This is the face people see first: the cover on top of a robot vacuum cleaner. It should look like metal and show no marks. Datum: floor under the robot's centre, x forward, y left, z up.

It lies on a flat deck at z 80, inside a round recess of radius 147.3 at that level. The finished surface is at z 82. The deck is 2.5 thick and offers six slots, 3.4 wide and 4.6 long, at (−100, ±90), (0, ±70) and (60, ±110). All of them point at (−67, 0). There a fixed ring, 85.6 across, rises through the cover.

A separate front segment, which lets radio through, begins at x 97.05. Two keys form an oval of 38 × 20 centred on (98, 0), and the rear one moves up and down within this cover's edge.

It is wiped and touched daily. We need 60,000 a year.

A flat sheet with pegs suits injection moulding in ABS, which takes paint well; silver paint gives the metal look. The sheet is 2 mm thick and fills the height between deck and surface. It is 294 mm across, which leaves 0.3 mm to the recess, and its rim is rounded down a little.

The ring locates it: the hole is 86 mm, 0.2 mm clear all round. The six 3 mm pegs only stop it from turning. Their slots point at the ring, so a difference in shrinkage slides the pegs along instead of jamming them. The pegs are 2.5 mm long and end flush with the deck's underside.

The front is cut straight at x 96.95, 0.1 mm from the next segment, with half the key oval cut 0.25 mm oversize. The plastic enters through the end of one peg, so no gate mark shows. Adhesive on the deck holds the panel down.

Over a solid peg the plastic is about 3.1 mm thick instead of 2, so it sinks as it cools, and silver paint makes the dimple plain. The five pegs without the gate therefore have a 1.6 mm hole, 2.5 mm deep from their ends to the underside of the sheet. It leaves them a 0.7 mm wall at the root, where the plastic is then only about 2.1 mm thick. The gated peg, at (0, 70), stays solid, as it is packed directly.

The model, in build123d:

```python
"""Top panel."""

import math
from build123d import *

def polar(r, angle, about=(0, 0)):
    return about[0] + r * math.cos(math.radians(angle)), about[1] + r * math.sin(math.radians(angle))


def pair(*points):
    """Each point on the left, then on the right."""
    return [(x, side * y) for x, y in points for side in (1, -1)]


WALL = 2
DRAFT = 0.6
RIM_Z = 84.5
DECK_Z = 77.5  # underside of the deck
PANEL_R, PANEL_Z, CHORD_X = 147, 82, 97
PANEL_PEGS = pair((-100, 90), (0, 70), (60, 110))
PEG_CORE, GATED_PEG = 1.6, (0, 70)
KEY_X = 98
KEY_LONG = 38
KEY_WIDE = 20
TURRET = (-67, 0)
FOOT_R = 42.8


def cut(*solids):
    add(list(solids), mode=Mode.SUBTRACT)


def drafted(sketch, z0, z1, angle=DRAFT):
    solid = Solid.extrude(Pos(0, 0, z0) * sketch.faces()[0], (0, 0, z1 - z0))
    if not angle:
        return solid
    return solid.draft([f for f in solid.faces() if abs(f.normal_at().Z) < 0.5], Plane((0, 0, z0), z_dir=(0, 0, z1 - z0)), angle)


def plan(points, grow=0):
    """A sketch through points (x, y) or (x, y, corner radius), offset outward by grow."""
    with BuildSketch() as sketch:
        Polygon(*[p[:2] for p in points], align=None)
        for x, y, radius in (p for p in points if len(p) == 3 and p[2]):
            fillet(sketch.vertices().sort_by_distance((x, y, 0))[0], radius)
        if grow:
            offset(amount=grow, kind=Kind.INTERSECTION)
    return sketch.sketch


def hull(circles, grow=0):
    """A sketch wrapped round circles (x, y, r) that are listed anticlockwise."""
    rings = [((x, y), r + grow) for x, y, r in circles]
    steps = list(zip(rings, rings[1:] + rings[:1]))
    normals = [math.degrees(math.atan2(b[1] - a[1], b[0] - a[0]) - math.acos((ra - rb) / math.dist(a, b))) for (a, ra), (b, rb) in steps]
    with BuildSketch() as sketch:
        with BuildLine():
            for k, ((a, ra), (b, rb)) in enumerate(steps):
                CenterArc(a, ra, normals[k - 1], (normals[k] - normals[k - 1]) % 360)
                Line(polar(ra, normals[k], a), polar(rb, normals[k], b))
        make_face()
    return sketch.sketch


def prism(points, z0, z1, angle=DRAFT, grow=0):
    return drafted(plan(points, grow), z0, z1, angle)


def block(x0, x1, y0, y1, z0, z1, r=0, angle=DRAFT):
    return prism([(x0, y0, r), (x1, y0, r), (x1, y1, r), (x0, y1, r)], z0, z1, angle)


def box(x0, x1, y0, y1, z0, z1, r=0):
    return block(x0, x1, y0, y1, z0, z1, r, 0)


def post(at, d, z0, z1, angle=DRAFT):
    base, high = Plane((*at, z0), x_dir=(1, 0, 0), z_dir=(0, 0, z1 - z0)), abs(z1 - z0)
    return Solid.make_cone(d / 2, d / 2 - high * math.tan(math.radians(angle)), high, base) if angle else Solid.make_cylinder(d / 2, high, base)


def disc(at, d, z0, z1):
    return post(at, d, z0, z1, 0)


def turned(profile, at=(0, 0), sweep=360):
    """A profile (r, z) revolved about an upright axis, evenly to both sides of +x."""
    solid = Solid.revolve(Plane.XZ * plan(profile).faces()[0], sweep, Axis.Z)
    return Location((*at, 0), (0, 0, -sweep / 2)) * solid


def key_oval(grow):
    r = KEY_WIDE / 2
    return hull([(KEY_X - KEY_LONG / 2 + r, 0, r), (KEY_X + KEY_LONG / 2 - r, 0, r)], grow)


x0 = -150
x1 = CHORD_X - 0.05
pegs = PANEL_PEGS

with BuildPart() as sheet:
    add(turned([(0, PANEL_Z - WALL), (PANEL_R, PANEL_Z - WALL), (PANEL_R - 0.05, PANEL_Z - 0.7), (PANEL_R - 4, PANEL_Z, 20), (0, PANEL_Z)]))
    add(box(x0, x1, -150, 150, DECK_Z, RIM_Z), mode=Mode.INTERSECT)
    cut(disc(TURRET, 2 * FOOT_R + 0.4, DECK_Z, RIM_Z), drafted(key_oval(0.25), DECK_Z, RIM_Z, 0))
    add([post(p, 3, PANEL_Z - WALL, DECK_Z, 2) for p in pegs])
    cut(*[post(p, PEG_CORE, DECK_Z, PANEL_Z - WALL) for p in pegs if p != GATED_PEG])  # cored, so that the face doesn't sink over them

result = sheet.part
```
